- The foremost upright between the lower and upper side rails of a hoverbike; it makes the two rails bend as one frame.
- Datum: top face of the lower rail. The upper rail's underside is 200 mm above it. Both rails are welded 6061 square tube, 30 x 30 mm, one above the other.
- A 30 mm square cross bar butts against the post's inner face, centred at 100 mm; it carries the rider's controls.
- A pair of motors lifts each rail with 170 N, 415 mm ahead of the post. The next main upright is 305 mm behind.
- A bracing rider may push forward with 785 N, 300 mm above the bar, shared by two posts.
- Allowed beside welds: 110 MPa. Ten a year, used indoors.

With rails and bar all 30 mm square, a post of the same width lands flush on each and gives straight weld seams. So it is 6061-T6 tube, 30 x 30 x 2, sawn square to 200 mm.

The rails' lift bends its ends most. With the rails' bending reversing midway to the next upright, that is 170 N × (415 + 152) mm × 100/115 = 84 N m. On 1,961 mm³ it gives 43 MPa. A bracing rider adds about 40 N m at the ends, or 20 MPa, so the total stays near 63 MPa.

Welding closes both ends, so a 3 mm hole at half height lets the hot air out. It is in one wall only, and is turned aft, away from the bar's joint.

CAD program (build123d, mm):

```python
"""Nose post. It lies along x with its middle at the origin: the lower rail's top face is at x = -100, +x points up and +z aft."""

from build123d import *

SIDES = (-1, 1)
STAND = (Align.CENTER, Align.CENTER, Align.MIN)
CLEAR = {2.5: 2.7, 3: 3.4, 4: 4.5, 5: 5.5, 6: 6.6}  # clearance holes
RIVET_NUT_D = 6
TUBE, WALL = 30, 2
CROSS_WALL = 3  # for the front and rear cross tubes only
HALF = TUBE / 2
RAIL_Y = 370
DEPTH = 230
GAP = DEPTH - TUBE
TRUSS_PITCH = 800
NOSE_X, ROTOR_Y, OVERHANG = -1520, 750, 40
TAIL_X = TRUSS_PITCH + 25
ARM_ROOT = 210
SEAT_RAIL_Y = 75
VENT = 3  # lets the air out of a closed tube while it is welded
SLEEVE_HOLE = 8
GROMMET_HOLE = 20
LEAD_IN = 40.5
RAIL_EXIT_X, CROSS_EXIT_Y = -1055, 335  # where a motor's lead leaves its tube
GUARD_SCREW_X = (-1020, -850, -600, -330, -50, 50, 290, 520, 750)
PLATE_BOLT_X = 21
CASE_Y = 250
CASE_BOLT_Y = 65
GEAR_Y = 196
COLUMN_PITCH = 63
PANEL_SCREW_Y = (GEAR_Y - COLUMN_PITCH, GEAR_Y + COLUMN_PITCH)  # both in the middle cross tube, the outer one in the middle arms too
SEAT_BOLT_X = (-335, -225)
CONSOLE_BOLT_Y = (-150, -50, 50, 150)


def wall_hole(x, side, d, y=0):
    """A hole at x in the wall that faces "+Z", "-Z", "+Y" or "-Y"."""
    way = Vector(0, side[1] == "Y", side[1] == "Z") * (1 if side[0] == "+" else -1)
    return tuple(Vector(x, y, 0) + way * HALF), tuple(-way), d


def sleeve_holes(*places):
    """For through bolts that hold something on the +Z wall."""
    return [hole for x in places for hole in (wall_hole(x, "-Z", SLEEVE_HOLE), wall_hole(x, "+Z", CLEAR[5]))]


def motor_holes(x, inboard, exit_x):
    """Two bolts for a motor on the +Z wall, and its lead's way in and out."""
    return [*sleeve_holes(x - PLATE_BOLT_X, x + PLATE_BOLT_X), wall_hole(x + inboard * LEAD_IN, "+Z", GROMMET_HOLE), wall_hole(exit_x, "+Z", GROMMET_HOLE)]


RAIL_ENDS, CROSS_END = (NOSE_X - OVERHANG, TAIL_X), ROTOR_Y + OVERHANG
RAIL_HOLES = motor_holes(NOSE_X, 1, RAIL_EXIT_X)
ARM_HOLES = motor_holes(ROTOR_Y, -1, CROSS_EXIT_Y)
CROSS_HOLES = ARM_HOLES + motor_holes(-ROTOR_Y, 1, -CROSS_EXIT_Y)
VENT_HOLE = [wall_hole(0, "+Z", VENT)]
TUBES = {  # ends, holes, holes that are drilled after welding, through what they hold, and the wall if it is thicker
    "Lower rail": (RAIL_ENDS, RAIL_HOLES, []),
    "Left upper rail": (RAIL_ENDS, RAIL_HOLES, [wall_hole(x, "+Y", RIVET_NUT_D) for x in GUARD_SCREW_X]),
    "Right upper rail": (RAIL_ENDS, RAIL_HOLES, [wall_hole(x, "-Y", RIVET_NUT_D) for x in GUARD_SCREW_X]),
    "Cross tube": ((-CROSS_END, CROSS_END), CROSS_HOLES, [], CROSS_WALL),
    "Middle cross tube": ((-CROSS_END, CROSS_END), CROSS_HOLES, [wall_hole(s * y, "-Y", RIVET_NUT_D) for s in SIDES for y in PANEL_SCREW_Y]),
    "Arm": ((ARM_ROOT, CROSS_END), ARM_HOLES, []),
    "Left middle arm": ((ARM_ROOT, CROSS_END), ARM_HOLES, [wall_hole(PANEL_SCREW_Y[1], "-Y", RIVET_NUT_D)]),
    "Right middle arm": ((ARM_ROOT, CROSS_END), ARM_HOLES, [wall_hole(PANEL_SCREW_Y[1], "+Y", RIVET_NUT_D)]),
    "Post": ((-(GAP - TUBE) / 2, (GAP - TUBE) / 2), VENT_HOLE, []),
    "Nose post": ((-GAP / 2, GAP / 2), VENT_HOLE, []),
    "Nose bar": ((HALF - RAIL_Y, RAIL_Y - HALF), sleeve_holes(*CONSOLE_BOLT_Y), []),
    "Seat rail": ((-TAIL_X, TAIL_X - TRUSS_PITCH), [], sleeve_holes(*SEAT_BOLT_X)),
    "Bearer": ((SEAT_RAIL_Y + HALF, RAIL_Y - HALF), [wall_hole(CASE_Y, "-Z", VENT)], [wall_hole(CASE_Y + s * CASE_BOLT_Y, "+Z", RIVET_NUT_D) for s in SIDES]),
}


def square_tube(ends, holes, later=(), wall=WALL):
    """In a thicker wall a seat is sunk opposite each sleeve's hole, so that one sleeve fits all tubes"""
    with BuildPart() as tube:
        with BuildSketch(Plane.YZ.offset(ends[0])):
            Rectangle(TUBE, TUBE)
            Rectangle(TUBE - 2 * wall, TUBE - 2 * wall, mode=Mode.SUBTRACT)
        extrude(amount=ends[1] - ends[0])
        for mouth, way, d in (*holes, *later):
            with Locations(Plane(mouth, z_dir=way)):
                Cylinder(d / 2, TUBE - WALL if d == SLEEVE_HOLE else wall, align=STAND, mode=Mode.SUBTRACT)
    return tube.part


result = square_tube(*TUBES['Nose post'])
```
